A hollow metal riser carries a motor's power connector. Both its joints, to the housing below and to the connector above, must keep out dust and splashed water. 10,000 motor joints a year, two per motor.

From the riser's centre line:
- Lower joint: flat faces 32.4 square. Metal feet inside, 24.6 across, hold the faces 1.6 mm apart. No screws cross this joint outside the feet.
- Upper joint: connector flange 32.5 square on a riser face 31.7 square with a 26.5 bore. The connector's tail is 22 across. Four M3 screws on a 24.6 square pass through.
- Light screws only, so the seal must yield easily.
- Up to about 90 °C, occasional oil mist.
- Fitters should not be able to mix up two kinds.

Both joints have nearly the same outline, so one gasket serves both and there is nothing to mix up. The lower joint simply leaves the four screw holes empty.

It is cut on a steel-rule die from 2 mm NBR sheet, which stands oil mist and the temperature. In the lower joint the feet stop it at 1.6 mm, a squeeze of 20 %. Above, the screws have to be tightened to about the same; nothing stops them there.

The outline is 32.5 mm square with 3 mm corners. The 26 mm bore clears the feet by 0.7 mm all round and leaves 3.25 mm of rubber at the middle of each side. The holes are 3.4 mm for M3. Between each hole and the bore 2.7 mm of rubber remains, so water that enters along a screw is still stopped.

CAD program (CadQuery, mm):

```python
"""Riser gasket."""

import cadquery as cq

RISER_CORNER = 3
RISER_BORE = 26
POWER_FLANGE = 32.5
POWER_HOLES = 24.6
POWER_GASKET_T = 2
M3_CLEAR = 3.4


def flange_plate(width, corner, bore, holes, thickness):
    return (
        cq.Workplane("XY")
        .rect(width, width)
        .extrude(thickness)
        .edges("|Z")
        .fillet(corner)
        .cut(cq.Workplane("XY").circle(bore / 2).extrude(thickness))
        .cut(
            cq.Workplane("XY")
            .rarray(holes, holes, 2, 2)
            .circle(M3_CLEAR / 2)
            .extrude(thickness)
        )
    )


POWER_GASKET = (POWER_FLANGE, RISER_CORNER, RISER_BORE, POWER_HOLES, POWER_GASKET_T)

result = flange_plate(*POWER_GASKET)
```
